Three 4 mm steel blades swing side by side at each of 16 stations on a mower's rotor, on a round seat between two welded lugs that stand 14.3 mm apart and can be drawn together a little by an M10 bolt through their 10.5 mm holes. The blades have 16.6 mm holes and must stay free to swing back from a stone when the bolt is tight; at 3,600 rpm each pulls outward with about 1 kN, in grit and wet grass. Worn seats are replaced along with the blades, and 3,200 are needed a year for new machines.

If the bolt clamped the blades they couldn't swing, and if they swung on its thread both would wear fast. A hard sleeve between the lugs takes the clamping and gives the blades a smooth seat.

It is 14 mm long. The bolt closes the lugs by 0.3 mm onto its ends, and the 12 mm of blades keep 2 mm of side play. The outside is 16 mm, 0.6 mm smaller than the blades' holes, so grit doesn't jam them. The bore is 10.5 mm, like the lugs' holes, which leaves a wall of 2.75 mm.

One blade's 1 kN on 16 × 4 mm is about 16 MPa. That is low, but the blades hammer and grind on it, so I turn it from C45 and harden it. Blackening gives some protection from rust. Both ends have 0.3 mm chamfers, small enough to leave a broad face for the lugs.

The model, in CadQuery:

```python
"""Flail bush."""

import cadquery as cq

FLAIL_BUSH_D = 16
FLAIL_GAP = 14

outside = FLAIL_BUSH_D
bore = 10.5
length = FLAIL_GAP
edge = 0.3

result = (
    cq.Workplane("XY")
    .circle(outside / 2)
    .circle(bore / 2)
    .extrude(length)
    .faces("<Z or >Z")
    .edges()
    .chamfer(edge)
)
```
